A glue valve opens when an air piston lifts this part off its seat, and a spring shuts it again. It passes from the glue into the air cylinder.

Heights from the underside of the seat insert:
- The PEEK seat is a 60° cone, 4.5 wide at height 6 and narrowing to an outlet of 2.
- Guide bore 3.2 above the seat; a lip seal for a 3 mm rod at 27 to 30, and an O-ring for the same rod at 38.5 to 40.5.
- A piston 8 thick, with an M3 thread, has its underside at 55 when shut. An M3 nut 2.4 high locks it.
- Lift 2; a stop then stands at height 69 and must meet this part's end.
- Spring 42 N shut, 53 N open; piston 184 N at 6 bar.
- Water-based glue, several thousand strokes an hour.
- 12 a year, plus spares.

Both seals want a plain 3 mm rod, so the needle is one diameter from tip to thread, turned and then ground for the seals. 420 is harder than the usual free-cutting stainless steels and stands up to the glue.

The tip is a 60° cone like the seat, ending in a 1 mm flat. It bears between 2 and 3 mm diameter: 42 N on 3.9 mm² is 11 MPa, which PEEK bears easily.

The upper end stands at height 67, so it meets the stop after 2 mm. M3 thread runs down 14 mm from there, past the piston's underside at 55, and ends 12.5 mm above the O-ring, so no thread touches a seal.

At 6 bar the end meets its stop with 184 − 53 = 131 N. On the 5 mm² of an M3 thread that is 26 MPa.

The part in CadQuery (millimetres):

```python
"""Needle."""

from math import radians, tan
import cadquery as cq

INSERT_H = 6
ORIFICE = 2
SEAT_ANGLE = 60
SEAT_MOUTH = 4.5
NEEDLE_D = 3
NEEDLE_TOP = 67


def turned(*points):
    """Revolves an outline of (diameter, z) about z."""
    outline = cq.Workplane("XZ").polyline([(d / 2, z) for d, z in points]).close()
    return outline.revolve(360, (0, 0), (0, 1))


def on_seat(d):
    """The point (diameter, z) of the cone in the seat's insert."""
    return d, INSERT_H - (SEAT_MOUTH - d) / 2 / tan(radians(SEAT_ANGLE / 2))


tip = on_seat(ORIFICE / 2)
needle = turned((0, tip[1]), tip, on_seat(NEEDLE_D), (NEEDLE_D, NEEDLE_TOP - 0.4), (NEEDLE_D - 0.8, NEEDLE_TOP), (0, NEEDLE_TOP))

result = needle
```
